A child refills a toy's water tank with the toy on its back. The opening lies in a shallow cup in the belly and needs a stopper that seals, comes out by hand and cannot get lost.

Datum: centre of the filler, at the cup's roof; depth is measured out toward the belly.

- Filler hole: 6 mm diameter, 3.5 mm long, in a rigid neck 8.4 mm across that ends flush with the roof.
- Belly surface: 5 mm out from the roof. Nothing may stand past it, as the toy runs close to the floor.
- Cup's walls: at x = -14 and 26 mm, and at y = 9 mm; the fourth curves from y = 0.3 mm at both ends to y = -9 mm at x = 6 mm.
- A 2.8 mm hole through the 1.5 mm roof, at x = 21, y = 5.6 mm, is free for an anchor.
- Pressed home with a thumb, pulled out with finger and thumb, many hundred times.
- Water inside, about 4.5 mL; the toy may lie in any position.
- 100,000 a year.

Sealing in a rigid hole, hundreds of times, calls for soft rubber that keeps its spring when wet. I press the plug in silicone, with its tether and anchor in one piece.

The stem is 6.8 mm in a 6 mm hole, a squeeze of 12%. A solid stem would be stiff to push in, so it is hollow from the tank side, with a wall of about 1.6 mm, and its tip tapers to find the hole.

The head is 9.4 mm across and covers the end of the neck. It stands 4.4 mm out from the roof, 0.6 mm inside the belly. From it a flap 7 mm wide reaches 5.3 mm past the edge. A bead along its end gives the finger a hold, and 2 mm stay free between bead and roof for the nail.

The tether is 3 x 1.2 mm and ends in a 3.2 mm stud with a wider cone behind it. Buttoned through the 2.8 mm hole, the stud also fills it.

The model, in CadQuery:

```python
"""Fill plug. A thumb presses its flat head home, and a beaded flap, clear of the recess's roof, peels it out. It swings aside on a tether, whose stud is buttoned through that roof. Here z runs up into the toy from the floor under it: the belly is at z = 4, the roof at z = 9."""

import math
import cadquery as cq

WALL = 1.5
DRAFT = 1.0
PLAY = 0.2
BELLY = 4
TANK_Z = (11, 45)
RECESS_Z = 9
PLUG_D, PLUG_Z, PLUG_STEM = 9.4, BELLY + 0.6, 6.8  # the stem is hollow, and squeezed by 12%
FLAP_L, FLAP_W, FLAP_T, FLAP_BEAD = 10, 7, 1.6, 0.8
ANCHOR, ANCHOR_D, TETHER_W, TETHER_T = (21, 5.6), 2.8, 3, 1.2  # the tether ends here, from the middle of the plug


def stud(at, d, z0, z1, draft):
    """A round of diameter d at z0, drawn to z1; a negative draft widens it."""
    h = abs(z1 - z0)
    end = d / 2 - h * math.tan(math.radians(draft))
    return cq.Workplane(obj=cq.Solid.makeCone(d / 2, end, h, cq.Vector(*at, z0), cq.Vector(0, 0, z1 - z0)))


def plug_hollow():
    return stud((0, 0), PLUG_STEM - 3.2, TANK_Z[0] + 2 * WALL, PLUG_Z + 2, DRAFT)


r, top, stem, over = PLUG_STEM / 2, TANK_Z[0] + 2 * WALL, ANCHOR_D / 2 + PLAY, RECESS_Z + WALL

plug = (
    cq.Workplane("XZ")
    .polyline([(0, PLUG_Z), (PLUG_D / 2, PLUG_Z), (PLUG_D / 2, RECESS_Z), (r, RECESS_Z), (r, top - WALL), (r - 0.8, top), (0, top)])
    .close()
    .revolve(360, (0, 0, 0), (0, 1, 0))
)

bend, half = 4, TETHER_W / 2
tether = (
    cq.Workplane("XY", origin=(0, 0, RECESS_Z - TETHER_T))
    .moveTo(-half, 0)
    .lineTo(-half, ANCHOR[1] - bend)
    .tangentArcPoint((bend, ANCHOR[1] + half), relative=False)
    .lineTo(ANCHOR[0], ANCHOR[1] + half)
    .lineTo(ANCHOR[0], ANCHOR[1] - half)
    .lineTo(bend, ANCHOR[1] - half)
    .tangentArcPoint((half, ANCHOR[1] - bend), relative=False)
    .lineTo(half, 0)
    .close()
    .extrude(TETHER_T)
)
anchor = (
    cq.Workplane("XY", origin=(*ANCHOR, RECESS_Z - TETHER_T))
    .circle(stem + 1.2)
    .extrude(TETHER_T)
    .union(cq.Workplane("XY", origin=(*ANCHOR, RECESS_Z)).circle(stem).extrude(over - RECESS_Z))
    .union(stud(ANCHOR, 2 * stem + 1.2, over, over + 2, 30))
)

flap = (
    cq.Workplane("XY", origin=(FLAP_L / 2, 0, PLUG_Z))
    .box(FLAP_L, FLAP_W, FLAP_T, centered=(True, True, False))
    .edges("|Z")
    .fillet(1)
)
bead = (
    cq.Workplane("XY", origin=(FLAP_L - 1.1, 0, PLUG_Z + FLAP_T))
    .placeSketch(cq.Sketch().rect(2.2, FLAP_W).vertices().fillet(1))
    .extrude(FLAP_BEAD, taper=20)
)

result = plug.union(tether).union(anchor).union(flap).union(bead).cut(plug_hollow())
```
